Two pairs of leads have to pass a spinning brake armature inside a motor and end in a socket that can be unplugged from behind.

In mm; z runs rearward from the duct's fixing face, x across, y up from the motor's axis.

- Fixing: M3 thread at (11, 31), in a face at z = 0 that looks rearward; M3 x 8 screw.
- Below, from z = 7.6 rearward: brake parts up to y = 30.5, the armature turning at radius 29.5.
- The duct passes a window at z = 37 to 41.5: 14.5 wide, up to y = 36.2.
- Leads: two Ø1.3 and two Ø1.0, side by side at 2.3 pitch, laid in from above. A pull must not reach the socket.
- Socket: 10.6 x 3.6 x 9, rear face at z = 59.8. The plug's nose is 8.8 wide and pushes it forward; unplugging pulls it back.
- Up to 120 °C, flame-retardant.
- 12,000 a year.

Leads are laid in from above, so the duct is an open channel, and an open channel also leaves a mould easily. PBT-GF30 V0 gives stiffness at 120 °C and the flame rating.

The channel is 61 mm long, 13 wide and 4.6 high, with a 1 mm floor. Its underside at y = 31 clears the armature by 1.5 mm, and its top at 35.6 passes the window.

Two combs, 1.2 mm thick, cross it near the front end and just ahead of the socket. Their slots are there to pinch the leads and take a pull. Slots just as wide as the leads would pinch nothing, since they widen upward to leave the mould, and a pull would reach the socket. So they are 0.3 mm narrower than the leads, 1.0 and 0.7 mm at the bottom, and still 0.24 mm narrower at the top. A pull on the first mouldings must show that they hold. The second comb also stops the socket when the plug goes in. At the rear, two lips of 0.6 mm hold the socket against unplugging and leave 9.4 mm for the nose.

A tab 2 mm thick stands beside the front end for the M3 screw. Its hole runs along the duct, across the mould's opening, so a side core forms it.

The part in CadQuery (millimetres):

```python
"""Lead duct. A channel along -y, open upward: -y here is the brief's z, and z = 0 here is the brief's y = 31. Two combs pinch the leads; the socket lies between the second and two lips."""

import math

import cadquery as cq

CLEAR = {2.5: 2.9, 3: 3.4, 4: 4.5, 5: 5.5}  # clearance holes by thread
DUCT_AT = 163
DUCT_L = 61
DUCT_W, DUCT_H, DUCT_WALL, DUCT_FLOOR = 13, 4.6, 1.2, 1
DUCT_TAB_X, DUCT_TAB_R, DUCT_TAB_T = 11, 3, 2
DUCT_LIP, COMB_T = 0.6, 1.2
COMB_PINCH = 0.3  # the combs' slots are so much narrower than the leads
BRAKE_WIRE_D, SENSOR_WIRE_D, LINK_PITCH = 1.3, 1, 2.3
LINK_LANES = [(k - 1.5) * LINK_PITCH for k in range(4)]
LINK_SOCKET_L = 9
LINK_SOCKET_AT = DUCT_AT + DUCT_L - COMB_T - LINK_SOCKET_L

inner, socket = DUCT_W - 2 * DUCT_WALL, LINK_SOCKET_AT - DUCT_AT


def pocket(x, width, start, end):
    """A cutter from the floor up, widening by half a degree on each side."""
    length = end - start
    growth = 2 * DUCT_H * math.tan(math.radians(0.5))
    return (
        cq.Workplane("XY", origin=(x, -(start + end) / 2, DUCT_FLOOR))
        .rect(width, length)
        .workplane(offset=DUCT_H)
        .rect(width + growth, length + growth)
        .loft(ruled=True)
    )


part = (
    cq.Workplane("XY")
    .center(0, -DUCT_L / 2)
    .rect(DUCT_W, DUCT_L)
    .extrude(DUCT_H, taper=1)
)
for start, end in ((-1, 3), (3 + COMB_T, socket - COMB_T), (socket, socket + LINK_SOCKET_L)):
    part = part.cut(pocket(0, inner, start, end))
part = part.cut(
    pocket(0, inner - 2 * DUCT_LIP, DUCT_L - 1.5 * COMB_T, DUCT_L + 1.5 * COMB_T)
)
for x, d in zip(LINK_LANES, (BRAKE_WIRE_D, BRAKE_WIRE_D, SENSOR_WIRE_D, SENSOR_WIRE_D)):
    part = part.cut(pocket(x, d - COMB_PINCH, 0, socket + 1))

tab_root = (DUCT_W - DUCT_WALL) / 2
tab_diag = DUCT_TAB_R * math.sqrt(0.5)
tab = (
    cq.Workplane("XZ")
    .moveTo(tab_root, 0)
    .lineTo(tab_root, DUCT_TAB_R)
    .lineTo(DUCT_TAB_X, DUCT_TAB_R)
    .threePointArc((DUCT_TAB_X + tab_diag, -tab_diag), (DUCT_TAB_X - DUCT_TAB_R, 0))
    .close()
    .moveTo(DUCT_TAB_X, 0)
    .circle(CLEAR[3] / 2)
    .extrude(DUCT_TAB_T)
)

result = part.union(tab)
```
